For the front of an outdoor equipment box on a robot, we need a wall through which a technician can reach the plugs inside. Positions are (across, up) in mm from the wall's middle.

- It fits between two box ends whose rebates are 374 apart, 3 deep and 75 high.
- The ends have M4 threads at (±169, ±26), screwed from outside.
- A service cover, 184 x 54, closes the access opening from outside. Its M5 screws are at (±80, ±19), and it is taken off often.
- Nobody can hold a nut inside the closed box.
- The box ends carry the vertical loads; the wall takes knocks and handling.
- Volume is 100 a year.

I make the wall from 3 mm 5052-H32, which fills the rebates flush and stands knocks. It is flat, so laser cutting gives the outline and every opening in one step, and powder coating protects it.

At 373.4 x 74.6 mm it has a few tenths of a millimetre of play in its frame. Four 4.5 mm holes take the screws into the ends.

The service opening is 140 x 32 mm with 6 mm corners. The cover overlaps it by 22 mm at each end and 11 mm above and below, which leaves room for the cover's screws outside the opening.

Those screws are undone often, and 3 mm of aluminium gives M5 fewer than four turns. The holes are therefore 6.4 mm, for clinch nuts pressed in from inside, which need no holding.

The part in FreeCAD (millimetres):

```python
"""Box wall."""

import FreeCAD as App
import Part
from FreeCAD import Vector

CASE_H = 75
CASE_WALL_T = 3
CASE_WALL_X = 187
CASE_WALL_SCREWS = [(x, z) for x in (-169, 169) for z in (-26, 26)]
CASE_PANEL_SCREWS = [(x, z) for x in (-80, 80) for z in (-19, 19)]
CLEAR = {2.5: 2.9, 3: 3.4, 4: 4.5, 5: 5.5, 6: 6.6, 8: 8.4, 10: 10.2}
CLINCH = {4: 5.4, 5: 6.4, 6: 8.7}


def holes(spots, d):
    """Cylinders for round holes through the wall."""
    return [Part.makeCylinder(d / 2, CASE_WALL_T + 2, Vector(x, y, -CASE_WALL_T - 1))
            for x, y in spots]


def plate(w, h, t, z):
    """Box centred on the z axis, with its low side at z."""
    return Part.makeBox(w, h, t, Vector(-w / 2, -h / 2, z))


wall = plate(2 * CASE_WALL_X - 0.6, CASE_H - 0.4, CASE_WALL_T, -CASE_WALL_T)

opening = plate(140, 32, CASE_WALL_T + 2, -CASE_WALL_T - 1)  # service opening
corners = [e for e in opening.Edges if e.BoundBox.ZLength > CASE_WALL_T]
opening = opening.makeFillet(6, corners)

wall = wall.cut([opening]
                + holes(CASE_WALL_SCREWS, CLEAR[4])
                + holes(CASE_PANEL_SCREWS, CLINCH[5]))

result = wall
Part.show(result)
```
